A scanner looks out of the robot's base through a slot in the painted plastic shell. Please design the frame round the slot's right half. It hides the sawn edges and helps to hold the strip of shell below the slot.

Angles count from straight ahead about the base's vertical axis, heights from the floor.

- The shell's skin lies 229 mm from the axis straight ahead and 305 mm at 60 degrees, and slopes inward as it rises.
- The slot runs from 100 to 126 mm high, and its sawn end lies near 58 degrees. The beam sweeps at 113 mm.
- The shell has 3.4 mm holes at 6, 30 and 58.5 degrees, each at heights of 95 and 131 mm, for M3 button-head screws.
- A mirrored frame meets this one at the centre line.

It gets knocks from shoes and bags. Yearly need: 100.

The frame must follow a skin that curves both ways, and 100 a year don't pay for a mould. Printing in tough resin gives that shape directly; sanding and white paint finish it.

It is a C: two 10 mm rails above and below the slot, joined by a post at the outer end. The inner end stays open, so that no post stands in the beam where the two frames meet. The opening keeps the slot's full 26 mm height. It ends at 57.5 degrees, just short of the saw cut's end, and so hides it.

The rails are 2.6 mm thick and start 0.3 mm above the nominal skin, which leaves room for paint and for the formed sheet's error. All six holes lie in the middle of the rails, so the screws clamp the strip below the slot to the frame. Each hole has a 6.2 mm flat sunk 0.4 mm into the curved face, which gives the button head a square seat however the face is sanded.

The part in CadQuery (millimetres):

```python
"""Slot bezel right. Heights count from the floor, and ahead is -y; the base's axis stands at x = 0, y = -42."""

import math
import cadquery as cq

BOND = 0.15  # half the gap between skin and frame
BASE_ROWS = [(20, 317, 243, -42), (60, 314, 240, -42), (100, 309, 233, -42), (135, 296, 218, -42), (165, 277, 201, -40), (200, 243, 180, -32),
             (250, 186, 153, -19), (300, 149, 135, -8), (350, 130, 126, -2), (402, 124, 123, 0), (420, 122, 122, 0)]
CLEAR = {2: 2.4, 2.5: 2.9, 3: 3.4, 4: 4.5, 5: 5.5, 6: 6.6, 10: 11}
BASE_Y = BASE_ROWS[0][3]
SLOT_Z = 113
SLOT_H = 26
SLOT_HALF = 57.5
BEZEL_W, BEZEL_T, BEZEL_HALF, BEZEL_SCREWS = 10, 2.5, 60, (6, 30, 58.5)


def between(rows, z):
    """The row at height z, on curves that pass through the given rows and never overshoot them."""
    k = min(max(sum(r[0] <= z for r in rows) - 1, 0), len(rows) - 2)

    def slope(j, i):
        p, q = ((rows[m + 1][i] - rows[m][i]) / (rows[m + 1][0] - rows[m][0]) for m in (max(j - 1, 0), min(j, len(rows) - 2)))
        return 2 * p * q / (p + q) if p * q > 0 else 0

    h = rows[k + 1][0] - rows[k][0]
    t = (z - rows[k][0]) / h
    return [(1 + 2 * t) * (1 - t) ** 2 * rows[k][i] + t * (1 - t) ** 2 * h * slope(k, i) + t * t * (3 - 2 * t) * rows[k + 1][i] + t * t * (t - 1) * h * slope(k + 1, i)
            for i in range(1, len(rows[0]))]


def base_form(z, t):
    """The base's three-lobed surface at height z and angle t."""
    lobe, flank, y = between(BASE_ROWS, z)
    r = (lobe + flank) / 2 - (lobe - flank) / 2 * math.sin(3 * t)
    return cq.Vector(r * math.cos(t), y + r * math.sin(t), z)


def normal(form, z, t):
    return (form(z, t + 0.002) - form(z, t - 0.002)).cross(form(z + 0.1, t) - form(z - 0.1, t)).normalized()


def under(form, z, t, wall):
    """The point at height z that lies one wall inside the surface (outside, if the wall is negative)."""
    source = z
    for _ in range(4):
        source = z + wall * normal(form, source, t).z
    p = form(source, t) - normal(form, source, t) * wall
    return cq.Vector(p.x, p.y, z)


def steps(start, end, count):
    return [start + (end - start) * k / count for k in range(count + 1)]


def arc(form, z, start, end, wall, count):
    return cq.Edge.makeSpline([under(form, z, t, wall) for t in steps(start, end, count)], parameters=list(range(count + 1)))


def patch(form, heights, angles, inner, outer, count=12):
    """A piece of trim that follows the surface between two angles, from inner to outer above it."""
    wires = []
    for z in heights:
        a, b = (arc(form, z, *map(math.radians, angles), -out, count) for out in (outer, inner))
        wires.append(cq.Wire.assembleEdges([a, cq.Edge.makeLine(a.endPoint(), b.endPoint()), b, cq.Edge.makeLine(b.startPoint(), a.startPoint())]))
    return cq.Workplane(obj=cq.Solid.makeLoft(wires))


def on_skin(form, z, angle, out=0):
    """A place square to the surface, standing out from it."""
    n = normal(form, z, math.radians(angle))
    return cq.Plane(origin=form(z, math.radians(angle)) + n * out, normal=n)


def polar(r, angle):
    return r * math.cos(math.radians(angle)), r * math.sin(math.radians(angle))


def holes(body, d, places, depth):
    """Holes that run from each place against its z axis."""
    for place in places:
        body = body.cut(cq.Workplane(place).circle(d / 2).extrude(-depth))
    return body


BEZEL_SPOTS = [(SLOT_Z + k * (SLOT_H + BEZEL_W) / 2, a - 90) for a in BEZEL_SCREWS for k in (-1, 1)]


def make_slot_bezel_left():
    low, high = SLOT_Z - SLOT_H / 2, SLOT_Z + SLOT_H / 2
    bezel = patch(base_form, steps(low - BEZEL_W, high + BEZEL_W, 5), (-89.95, BEZEL_HALF - 90), 2 * BOND, BEZEL_T + 0.4)
    slot = (
        cq.Workplane("XY", origin=(0, BASE_Y, low))
        .polyline([(0, 0), polar(500, -100), polar(500, SLOT_HALF - 90)])
        .close()
        .extrude(SLOT_H)
    )
    bezel = bezel.cut(slot)
    bezel = holes(bezel, CLEAR[3], [on_skin(base_form, z, a, 6) for z, a in BEZEL_SPOTS], 10)
    return holes(bezel, 6.2, [on_skin(base_form, z, a, BEZEL_T + 3) for z, a in BEZEL_SPOTS], 3)


result = make_slot_bezel_left().mirror("YZ")
```
